Housing for a zoom camera that tilts under a drone, 150 a year, outdoors.

Datum: tilt axis x, lens toward −y, z up.
- Camera: 50 x 70 x 60 mm, centred at x −5.5, y 10; two M3 screws from below at y −10 and 30, z −30. It goes in from the front, and its lens, up to 60 mm across, reaches y −63.
- Front cover: 85 mm square, seated at y −62, with four 2.9 x 13 tapping screws 38 mm from the camera's centre both ways.
- Motor: 47 mm across, face at x 42, four M3 on a 14 mm square, lead through its centre. The fixed arm's 59 mm shroud begins at x 55.6.
- Far side: 8 mm axle, 8 mm deep from x −48, set in epoxy to line up with the motor.
- Fixed frame: crossbar at y 76; arm at x −49.
- Travel: 30° up, 90° down. The shroud has a stop groove at radius 23.5 to 26.5, 4.6 mm deep, from 42° below the rear to 102° above it.

Bosses, a drum and pillars point in four directions, and only 150 are needed a year. Sintered PA12 builds them in one piece without a mould.

The shell is an 85 mm square box with 2 mm walls, open in front. Its back is at y 58; the rear corners then swing on a radius under 72 mm and pass the crossbar at 76.

On the motor's side a 59 mm drum shields the motor out to x 55, leaving a 0.6 mm gap to the shroud. A lug on its rim reaches 4 mm into the groove and stops the tilt. The motor's screws sit deep inside, so four 6 mm holes in the far wall let the driver through before the camera goes in. Left open, these holes would take in rain through the 1 mm gap beside the arm. Once the motor is screwed on, they are therefore taped over outside, together with the axle's bore, and filled from inside with neutral-cure silicone. The tape keeps the filling flush, clear of the arm, and keeps silicone out of the bore, where epoxy would not stick to it. When the silicone has cured, the tape comes off and the camera goes in.

The axle's bore is 8.5 mm. The epoxy fills the gap, so a printed hole need not be in line with the motor.

Two pads carry the camera from below, and four corner pillars take the cover's screws.

The model, in build123d:

```python
"""Camera shell."""

from build123d import *

X, Y, Z = Vector(1, 0, 0), Vector(0, 1, 0), Vector(0, 0, 1)


def corners(x, y):
    return [(x, y), (-x, y), (-x, -y), (x, -y)]


def level(points, z):
    return [(x, y, z) for x, y in points]


CLEAR = {3: 3.4, 4: 4.5, 6: 6.4, 8: 8.4}
PRINT_GLUE = 0.5
GM_BORE = 7
GM_SCREWS = corners(7, 7)
GM_ROOM = 49
GM_GRIP = 4
LIMB_T = 14
PITCH_FACE = 42
DRUM_D = 59
DRUM_SEAM = 55
AXLE_SPIGOT_D = 8
AXLE_SPIGOT_L = 8
CAMERA_X = -5.5
CAMERA_W = 85
CAMERA_FRONT = -62
CAMERA_BACK = 58
CAMERA_WALL = 2
BEZEL_SCREW = 38
ZOOM_SIZE, ZOOM_SCREW_YS = (50, 70, 60), (-10, 30)
STOP_RADII = (24.2, 26)
STOP_LUG = 9
STOP_DEPTH = 4
SEAM_GAP = 0.6


def outline(points, plane=Plane.XY):
    """A sketch of a polygon; a third number rounds that corner."""
    with BuildSketch(plane) as sketch:
        Polygon(*[p[:2] for p in points], align=None)
        for x, y, radius in [p for p in points if len(p) == 3]:
            fillet(sketch.vertices().sort_by_distance((x, y, 0))[0], radius)
    return sketch.sketch


def patch(x0, x1, y0, y1, radius=0, plane=Plane.XY):
    """A sketch of a rectangle between its limits."""
    return outline([(*p, radius) if radius else p for p in ((x0, y0), (x1, y0), (x1, y1), (x0, y1))], plane)


def rounds(points, along, d, length, mode=Mode.ADD):
    add([Solid.make_cylinder(d / 2, length, Plane(Vector(p), z_dir=along)) for p in points], mode=mode)


def holes(points, along, d, depth):
    rounds(points, along, d, depth, Mode.SUBTRACT)


PITCH_FRONT = Plane(X * PITCH_FACE, Y, -X)


def motor_holes(face, depth=LIMB_T):
    """Four counterbored holes behind a gimbal motor's face."""
    holes([face.from_local_coords(p) for p in level(GM_SCREWS, 0)], face.z_dir, CLEAR[3], GM_GRIP)
    holes([face.from_local_coords(p) for p in level(GM_SCREWS, GM_GRIP)], face.z_dir, 6, depth)


PITCH_MOUTH = Plane(X * (DRUM_SEAM + SEAM_GAP), Y, X)


def sector(mouth, section, start, end, mode):
    add(mouth.location * Rot(0, 0, start) * Solid.revolve(patch(*section, plane=Plane.XZ).face(), end - start, Axis.Z), mode=mode)


def stop_lug(mouth, gap):
    """A lug on the driven limb, which reaches across the gap into the shroud."""
    sector(mouth, (*STOP_RADII, -gap - 2, STOP_DEPTH), -STOP_LUG, STOP_LUG, Mode.ADD)


BEZEL_SCREWS = [(CAMERA_X + x, z) for x, z in corners(BEZEL_SCREW, BEZEL_SCREW)]

mouth, left, right = Plane((CAMERA_X, CAMERA_FRONT, 0), X, Y), CAMERA_X - CAMERA_W / 2, CAMERA_X + CAMERA_W / 2
seat = -ZOOM_SIZE[2] / 2
with BuildPart() as shell:
    with BuildSketch(mouth):
        RectangleRounded(CAMERA_W, CAMERA_W, 4)
    extrude(amount=CAMERA_BACK - CAMERA_FRONT)
    fillet(shell.edges().group_by(Axis.Y)[-1], 3)
    with BuildSketch(mouth):
        Rectangle(CAMERA_W - 2 * CAMERA_WALL, CAMERA_W - 2 * CAMERA_WALL)
        with Locations(*corners(BEZEL_SCREW, BEZEL_SCREW)):
            RectangleRounded(7, 7, 1, mode=Mode.SUBTRACT)
    extrude(amount=CAMERA_BACK - CAMERA_FRONT - CAMERA_WALL, mode=Mode.SUBTRACT)
    revolve(outline([(right, 0), (right, DRUM_D / 2), (DRUM_SEAM, DRUM_D / 2), (DRUM_SEAM, GM_ROOM / 2), (PITCH_FACE, GM_ROOM / 2), (PITCH_FACE, 0)], Plane.XZ), Axis.X)
    rounds([(left, 0, 0)], X, AXLE_SPIGOT_D + 5, AXLE_SPIGOT_L)
    holes([(left, 0, 0)], X, AXLE_SPIGOT_D + PRINT_GLUE, AXLE_SPIGOT_L)
    rounds([(CAMERA_X, y, seat) for y in ZOOM_SCREW_YS], -Z, 16, CAMERA_W / 2 + seat)
    holes([(CAMERA_X, y, seat) for y in ZOOM_SCREW_YS], -Z, CLEAR[3], GM_GRIP)
    holes([(CAMERA_X, y, seat - GM_GRIP) for y in ZOOM_SCREW_YS], -Z, 6, LIMB_T)
    holes([(PITCH_FACE, 0, 0)], -X, GM_BORE, LIMB_T)
    motor_holes(PITCH_FRONT, CAMERA_W + 2)  # the driver comes through the far wall, whose holes are then filled with silicone
    stop_lug(PITCH_MOUTH, SEAM_GAP)
    holes([(x, CAMERA_FRONT, z) for x, z in BEZEL_SCREWS], Y, 2.3, 12)

result = shell.part
```
